This gear turns a robot's arm. Heights are measured down from the lower face of the arm's bearing.

- Pinion: 25 teeth, module 1, 50 mm from the arm's axis, with teeth from 3 to 11 mm down. Ratio 3:1.
- Arm torque: 3.8 N m peak.
- The bearing's inner ring is 50 mm inside, 57.6 outside and 8 high. A hub fills its upper 6 mm and has four M3 threads for this gear on a 40 mm circle: ahead, behind, left and right of the axis when the arm points straight ahead. Gear and hub must clamp the ring between them.
- The outer ring begins at 58.4 mm diameter. Its fixed housing reaches 2 mm down.
- Leads pass up the middle, through the hub's 26 mm bore.
- A magnet, 6 x 3 mm, passes a sensor whose face is 11.5 mm down and 30.5 mm from the axis, 35 degrees from straight behind towards the robot's right. It must be over the sensor when the arm points straight ahead. The gap is 1.5 mm.
- Make one a year.

A ratio of 3 gives 75 teeth, and 75 + 25 teeth of module 1 give the 50 mm centres. The blank is turned from 6061, hobbed, drilled and anodised black.

Two steps follow from the bearing. A spigot of 49.95 mm enters the ring by 1.8 mm, which leaves 0.2 mm to the hub, so that the screws clamp the ring and not the hub. A 54 mm shoulder presses on the inner ring alone. It is 4 mm high, so the teeth run 2 mm below the fixed housing.

The teeth are 6 mm wide. At the peak they carry 3.8 / 0.0375 = 101 N, or roughly 40 MPa at the root.

A recess, 48 mm across and 6 mm deep, takes the heads of the four screws. The magnet's 6.1 mm hole lies in the ring between recess and teeth, with at least 2.7 mm of metal on each side. The bore is 26 mm, like the hub's.

The model, in FreeCAD:

```python
"""Turntable gear. Its magnet is over the sensor when the arm points straight ahead.

z = 0 is the gear's lower face, 10 mm below the bearing's, and z points up. The arm points along -x, and the robot's right is +y.
"""

import math
import FreeCAD as App
import Part
from FreeCAD import Vector

EDGE = 0.4  # chamfer of turned pieces
CLEAR = {2: 2.2, 3: 3.4, 4: 4.5}
MAGNET_HOLE = 6.1
RING_BORE, RING_W = 50, 8  # four-point bearing
HUB_BORE, HUB_COLLAR, HUB_PCD, HUB_SEAT = 26, 54, 40, 6
TABLE_CUT = dict(module=1, teeth=75, backlash=0.1)
TABLE_GEAR_T = 6
TABLE_BOSS = 4
TABLE_RECESS = 48
HOME_R, HOME_ANGLE = 30.5, 35


def polar(r, angle):
    return r * math.cos(math.radians(angle)), r * math.sin(math.radians(angle))


def ring(pcd, count=4, first=45):
    return [polar(pcd / 2, first + 360 * k / count) for k in range(count)]


def tip_d(cut):
    return cut["module"] * (cut["teeth"] + 2 + 2 * cut.get("shift", 0))


HOME_AT = polar(HOME_R, HOME_ANGLE)
OUTSIDE = [(tip_d(TABLE_CUT), TABLE_GEAR_T), (HUB_COLLAR, TABLE_BOSS), (RING_BORE - 0.05, RING_W - HUB_SEAT - 0.2)]
BORE = [(TABLE_RECESS, TABLE_GEAR_T), (HUB_BORE, TABLE_BOSS + RING_W - HUB_SEAT - 0.2)]
LENGTH = sum(length for _, length in OUTSIDE)


def step_points(steps, edge, way):
    """A row of steps as points (r, z) with their outer corners chamfered; way is 1 outside and -1 in a bore."""
    points, z = [], 0
    for k, (d, length) in enumerate(steps):
        r = d / 2
        low = k == 0 or way * (d - steps[k - 1][0]) > 0
        high = k == len(steps) - 1 or way * (d - steps[k + 1][0]) > 0
        cut = min(edge, length / 4)
        points += [(r - way * cut, z), (r, z + cut)] if low else [(r, z)]
        z += length
        points += [(r, z - cut), (r - way * cut, z)] if high else [(r, z)]
    return points


def section():
    """Half the section of a turned piece."""
    points = step_points(OUTSIDE, EDGE, 1) + step_points(BORE, EDGE, -1)[::-1]
    points = [Vector(r, 0, z) for r, z in points]
    return Part.Face(Part.makePolygon(points + points[:1]))


def tooth_gaps(module, teeth, backlash, shift=0, pressure_angle=20):
    """The gaps between involute teeth; a tooth points along +x."""
    pitch_r, alpha = module * teeth / 2, math.radians(pressure_angle)
    base, root, tip = pitch_r * math.cos(alpha), pitch_r - (1.25 - shift) * module, pitch_r + (1.1 + shift) * module
    half = (math.pi * module / 2 - 2 * shift * module * math.tan(alpha) + backlash) / (2 * pitch_r)

    def flank(r, side):
        a = math.acos(min(base / r, 1))
        return Vector(*polar(r, side * math.degrees(half + math.tan(a) - a - math.tan(alpha) + alpha)), 0)

    start = max(base, root + 0.25 * module)
    middle = (start + tip) / 2
    low = Vector(root, flank(start, -1).y + 0.2 * module, 0)
    high = Vector(root, flank(start, 1).y - 0.2 * module, 0)
    curves = [
        Part.LineSegment(low, flank(start, -1)),
        Part.Arc(flank(start, -1), flank(middle, -1), flank(tip, -1)),
        Part.Arc(flank(tip, -1), Vector(tip, 0, 0), flank(tip, 1)),
        Part.Arc(flank(tip, 1), flank(middle, 1), flank(start, 1)),
        Part.LineSegment(flank(start, 1), high),
        Part.LineSegment(high, low),
    ]
    gap = Part.Face(Part.Wire([c.toShape() for c in curves]))
    return [gap.rotated(Vector(0, 0, 0), Vector(0, 0, 1), (k + 0.5) * 360 / teeth) for k in range(teeth)]


def toothed(cut):
    """A turned blank, hobbed."""
    blank = section().revolve(Vector(0, 0, 0), Vector(0, 0, 1), 360)
    # the seam of the turned faces lies in a tooth gap
    blank = blank.rotated(Vector(0, 0, 0), Vector(0, 0, 1), 180 / cut["teeth"])
    return blank.cut([gap.extrude(Vector(0, 0, TABLE_GEAR_T)) for gap in tooth_gaps(**cut)])


gear = toothed(TABLE_CUT)
holes = [Part.makeCylinder(CLEAR[3] / 2, LENGTH, Vector(x, y, 0)) for x, y in ring(HUB_PCD, 4, 0)]
holes.append(Part.makeCylinder(MAGNET_HOLE / 2, TABLE_GEAR_T, Vector(*HOME_AT, 0)))

result = gear.cut(holes)
Part.show(result)
```
